In a robot's wrist, two equal gears turn a drive through 90° at a ratio of 1:1. Design the gear that serves on both shafts.

- Datum: the point where the two axes cross.
- Each shaft is 25 mm, with a 5 × 5 × 12 mm key that stands 2 mm proud.
- The gear's back rests on a shim, nominally 1 mm and picked from 0.7 to 1.3 mm, on a shoulder 52 mm from the datum.
- On one shaft the 22 mm hub of a smaller gear turns inside the front of the bore.
- One of the two gears runs in a housing bore of 70 mm.
- Round the other's shoulder lies a snap ring of 43.6 mm bore, which stands 1.5 mm past it toward the datum.
- Peak torque 13 N m, with the losses of the drive behind it; speed up to 2,400 rpm, both ways; grease.
- The pair must mesh with little play.
- 600 a year.

The 70 mm housing limits the diameter. With 26 teeth of module 2.5 the pitch circle is 65 mm and the gear 68.5 mm across, 0.7 mm clear all round.

The face is 10 mm wide. At its mean radius of 29 mm the peak torque gives 13 / 0.029 = 450 N, and about 53 MPa at the tooth root. Wear and play matter more than strength, so the gear is of 16MnCr5, case-hardened.

The blank is turned, the keyway broached and the straight teeth milled gap by gap. After hardening the bore is ground, and the gears are lapped in pairs.

The hub is 42 mm across, which clears the snap ring by 0.8 mm all round and leaves 6 mm of steel over the keyway. Its back lies 51 mm from the crossing point, so the nominal shim fills the last millimetre. The bore keeps its 25 mm right through, which leaves 1.5 mm round the smaller gear's hub.

CAD program (build123d, mm):

```python
"""Large mitre gear."""

import math
from build123d import *

CUT = Mode.SUBTRACT
AXES = {"x": Vector(1, 0, 0), "y": Vector(0, 1, 0), "z": Vector(0, 0, 1)}
LEAD_IN = 0.5  # chamfer on seats and turned edges


def on(axis, level):
    """The plane across an axis. Its points are (y, z), (x, z) or (x, y)."""
    return {"x": Plane.YZ.offset(level), "y": Plane.XZ.offset(-level), "z": Plane.XY.offset(level)}[axis]


def polar(r, angle, centre=(0, 0)):
    return centre[0] + r * math.cos(math.radians(angle)), centre[1] + r * math.sin(math.radians(angle))


SHIM = 1
KEYS = {12: (4, 4, 10), 14: (5, 5, 12), 24: (8, 7, 26), 25: (5, 5, 12), 35: (10, 8, 30), 44: (8, 7, 18)}  # DIN 6885 A by shaft, lighter on hollow ones
KEY_DEPTH = {4: (2.5, 1.8), 5: (3, 2.3), 8: (4, 3.3), 10: (5, 3.3)}  # in shaft and hub
MITRE_MODULE = 2.5
MITRES = {"Small mitre gear": (16, 8, 12, 22, 35), "Large mitre gear": (26, 10, 25, 42, 52)}  # teeth, face, bore, hub, apex to the shoulder behind the shim


def outline(points, r=0):
    """A polygon with round corners: r, or the third number of a point."""
    face = Face(Wire.make_polygon([p[:2] for p in points]))
    for p in points:
        if radius := p[2] if len(p) > 2 else r:
            face = face.fillet_2d(radius, [face.vertices().sort_by_distance((*p[:2], 0))[0]])
    return face


def rect(u0, u1, v0, v1, r=0, less=0):
    return outline([(u0 + less, v0 + less), (u1 - less, v0 + less), (u1 - less, v1 - less), (u0 + less, v1 - less)], r)


PRESSURE_ANGLE, BACKLASH = math.radians(20), 0.08


def half_tooth(module, teeth, r):
    """Half the angle, in degrees, that an involute tooth spans at radius r."""
    pitch_r = module * teeth / 2
    roll = math.acos(min(1, pitch_r * math.cos(PRESSURE_ANGLE) / r))
    return math.degrees((math.pi * module / 2 - BACKLASH) / 2 / pitch_r + math.tan(PRESSURE_ANGLE) - PRESSURE_ANGLE - math.tan(roll) + roll)


def chamfered(profile, size=LEAD_IN):
    """A turned profile of (r, z), anticlockwise, with its square outside corners broken."""
    points = []
    for a, p, b in zip(profile[-1:] + profile, profile, profile[1:] + profile[:1]):
        come, go = Vector(p) - Vector(a), Vector(b) - Vector(p)
        screw_hole = p[0] < 5 and min(come.Y, go.Y) < 0
        if not screw_hole and come.normalized().cross(go.normalized()).Z > 0.99 and min(come.length, go.length) > 2 * size and come.X * come.Y == 0:
            points += [tuple(Vector(p) - come.normalized() * size)[:2], tuple(Vector(p) + go.normalized() * size)[:2]]
        else:
            points.append(p)
    return points


def pad(axis, low, high, sketch, mode=Mode.ADD):
    return extrude(on(axis, min(low, high)) * sketch, abs(high - low), dir=AXES[axis], mode=mode)


def pocket(axis, low, high, sketch):
    return pad(axis, low, high, sketch, CUT)


def spin(profile, at=Location(), mode=Mode.ADD):
    revolve(at * (Plane.XZ * outline(profile)), Axis.Z.located(at), mode=mode)


def keyway(d, low, high):
    width = KEYS[d][0]
    pocket("z", low, high, rect(0, d / 2 + KEY_DEPTH[width][1], -width / 2, width / 2))


def cone_point(teeth, back, height):
    """(r, z) of a mitre gear, apex at the origin: back from the large end along the pitch cone, and height over it as at the large end."""
    cone = MITRE_MODULE * teeth / math.sqrt(2)
    scale_down = (1 - back / cone) / math.sqrt(2)
    return (cone + height) * scale_down, (height - cone) * scale_down


def mitre_profile(name):
    teeth, face, bore, hub_d, back = MITRES[name]
    heel, toe = cone_point(teeth, 0, -2 * MITRE_MODULE), cone_point(teeth, face, -1.6 * MITRE_MODULE)
    return chamfered([(hub_d / 2, SHIM - back), (hub_d / 2, heel[1]), heel, cone_point(teeth, 0, MITRE_MODULE),
                      cone_point(teeth, face, MITRE_MODULE), toe, (bore / 2, toe[1]), (bore / 2, SHIM - back)])


def mitre_flank(teeth):
    """Root, middle and top of one flank of the tooth gap that lies on the x axis, at the large end: an involute on the back cone."""
    virtual = teeth * math.sqrt(2)
    pitch_r, points = MITRE_MODULE * virtual / 2, []
    for height in (-1.2, -0.1, 1.2):
        r = pitch_r + height * MITRE_MODULE
        up, across = polar(r, 180 / virtual - half_tooth(MITRE_MODULE, virtual, r))
        x, z = cone_point(teeth, 0, up - pitch_r)
        points.append(Vector(x, across, z))
    return points


name = "Large mitre gear"

teeth, _, bore, _, back = MITRES[name]
sections = []
for size in (0.6, 1.1):
    left = [p * size for p in mitre_flank(teeth)]
    right = [Vector(p.X, -p.Y, p.Z) for p in left]
    sections.append(Wire([Edge.make_three_point_arc(*left), Edge.make_line(left[2], right[2]), Edge.make_three_point_arc(*right[::-1]), Edge.make_line(right[0], left[0])]))
gap = Solid.make_loft(sections, ruled=True)
with BuildPart() as wheel:
    spin(mitre_profile(name))
    add([Rot(0, 0, 360 * (k + 0.5) / teeth) * gap for k in range(teeth)], mode=CUT)
    keyway(bore, -back, 0)

result = wheel.part
```
